With this knob a photographer focuses a field camera, often in gloves and by feel. It sits on the right end of a steel cross shaft. The datum is the outer face of a 10 mm wave washer, against which the knob bears. From there the 4.95 mm shaft end stands out 12 mm and has a 1.5 mm cross hole at 3.5 mm. Turning takes up to 90 N mm, and a full turn moves the lens 28.3 mm. When the focus is locked from the shaft's other end, the shaft pulls the knob against the washer with up to 300 N. Rain and sweat reach it. Yearly need: 200.

Fine control asks for a large rim. At 19 mm across, 90 N mm takes 90 / 9.5 = 9.5 N at the rim, and 1 mm of finger movement shifts the lens by about 0.5 mm. The rim is 7 mm wide, with 36 shallow milled flutes for grip and 0.4 mm chamfers.

A neck 9 mm across and 7 mm long holds the rim away from the camera and gives the pin a place: the 1.5 mm hole crosses it 3.5 mm from its end. The locking pull of 300 N goes through an 8 mm pin that bears on 1.5 mm of each wall, so 150 / (1.5 x 1.5) = 67 MPa, which is safe in brass.

A dish 14 mm wide and 4.5 mm deep saves about 5 g, and the shaft's end stays 2 mm below the rim. The knob is turned and reamed from free-cutting brass bar and chromed against sweat.

CAD program (CadQuery, mm):

```python
"""Focus knob."""

import cadquery as cq

SHAFT_D = 5
KNOB_PIN = (1.5, 8)
KNOB_PIN_Z = 3.5
FOCUS_KNOB = dict(d=19, h=7, neck=(9, 7), dish=(14, 4.5), flutes=(36, 1.5))
EDGE, FLUTE_DEEP = 0.4, 0.3


def knob(bore, d, h, flutes, neck, dish):
    low = neck[1]
    body = (
        cq.Workplane("XY", origin=(0, 0, low))
        .circle(d / 2)
        .extrude(h)
        .edges("%CIRCLE")
        .chamfer(EDGE)
    )
    body = body.union(cq.Workplane("XY").circle(neck[0] / 2).extrude(low))
    grooves = (
        cq.Workplane("XY", origin=(0, 0, low))
        .polarArray((d + flutes[1]) / 2 - FLUTE_DEEP, 180 / flutes[0], 360, flutes[0])
        .circle(flutes[1] / 2)
        .extrude(h)
    )
    recess = (
        cq.Workplane("XY", origin=(0, 0, low + h))
        .circle(dish[0] / 2)
        .extrude(-dish[1])
    )
    shaft = cq.Workplane("XY").circle(bore / 2).extrude(low + h)
    return body.cut(grooves).cut(recess).cut(shaft)


# cross pin
pin = (
    cq.Workplane("XZ", origin=(0, 0, KNOB_PIN_Z))
    .circle(KNOB_PIN[0] / 2)
    .extrude(FOCUS_KNOB["d"], both=True)
)

result = knob(SHAFT_D, **FOCUS_KNOB).cut(pin)
```
